On a short circuit, the moving part of a small solenoid must shoot up and push a breaker's contact open. Please design that part, for 180,000 solenoids a year.

It rests on a plastic stop; heights are from there, along the upright axis. A plastic bobbin guides it in a 7.2 mm bore that starts at 1.3 mm. The yoke's lower leg surrounds the bobbin on three sides from 1.3 to 2.8 mm, with a fork 9.1 mm wide. The fixed core's face, a ring of 4.2 mm inside and 7.1 mm outside diameter, is at 19.3 mm. The stroke is 3.4 mm.

The part carries a glass-fibre push rod, 2 mm thick and 17.1 mm long, whose far end stands at 30 mm at rest. A return spring round the rod, 3.2 mm inside and 3.8 mm outside, presses on the part with 1 N.

The coil gives 1,400 ampere-turns at 225 A. After 0.8 mm the rod meets the contact arm, which resists with about 7 N.

Pull and speed both come from flux, so the plunger is a solid cylinder of low-carbon steel. It is squared up and dimpled in the cold header, then nickel plated.

The diameter is 7 mm, which leaves 0.1 mm all round in the bore and covers the core's ring almost completely. About 25 mm² face each other. The flux must also cross about 1 mm of plastic and air between the plunger and the yoke's fork, which weakens it as much as 1 mm more of gap at the core would. With 4.4 mm in all, the gap at the core holds 0.40 T at 225 A, which pulls with 1.6 N and overcomes the spring's 1 N. After 0.8 mm the pull has grown to 2.3 N, but the arm's 7 N and the spring's 1.2 N are far more, so the plunger relies on the speed it has gained. That is worth only about 0.6 mJ, which the missing 5.9 N use up in 0.1 mm. A steady 225 A therefore does not open the contact. The response current is higher and has to be tested.

The length is 15.9 mm, which is 19.3 mm less the stroke. At rest the lower end stands 1.3 mm below the yoke, so for the first 1 mm of travel the plunger still faces the leg's whole thickness.

A dimple, 2.1 mm wide and 3 mm deep, holds the rod, which is glued in. The flat face left round it seats the spring. The lower edge has a 0.3 mm chamfer.

The model, in build123d:

```python
"""Plunger."""

from build123d import *

YOKE_L = 25.5
YOKE_T = 1.5
PLUNGER_D = 7
PLUNGER_Z = -1.3
STROKE = 3.4
CORE_L = 6
ROD_D = 2
ROD_SEAT = 3
CORE_Z, ROD_BORE = YOKE_L - YOKE_T - CORE_L, ROD_D + 0.1
PLUNGER_L = CORE_Z - STROKE - PLUNGER_Z


def poly(*corners, mode=Mode.ADD):
    """A polygon; a third number rounds its corner."""
    face = Face(Wire.make_polygon([c[:2] for c in corners]))
    for a, b, radius in (c for c in corners if len(c) == 3):
        face = face.fillet_2d(radius, [face.vertices().sort_by_distance((a, b, 0))[0]])
    add(face if face.normal_at().Z > 0 else -face, mode=mode)


PLUNGER = [(0, 0), (PLUNGER_D / 2 - 0.3, 0), (PLUNGER_D / 2, 0.3), (PLUNGER_D / 2, PLUNGER_L), (ROD_BORE / 2, PLUNGER_L),
           (ROD_BORE / 2, PLUNGER_L - ROD_SEAT), (0, PLUNGER_L - ROD_SEAT)]
profile = PLUNGER

with BuildPart() as piece:
    with BuildSketch(Plane.XZ):
        poly(*profile)
    revolve(axis=Axis.Z)

result = piece.part
```
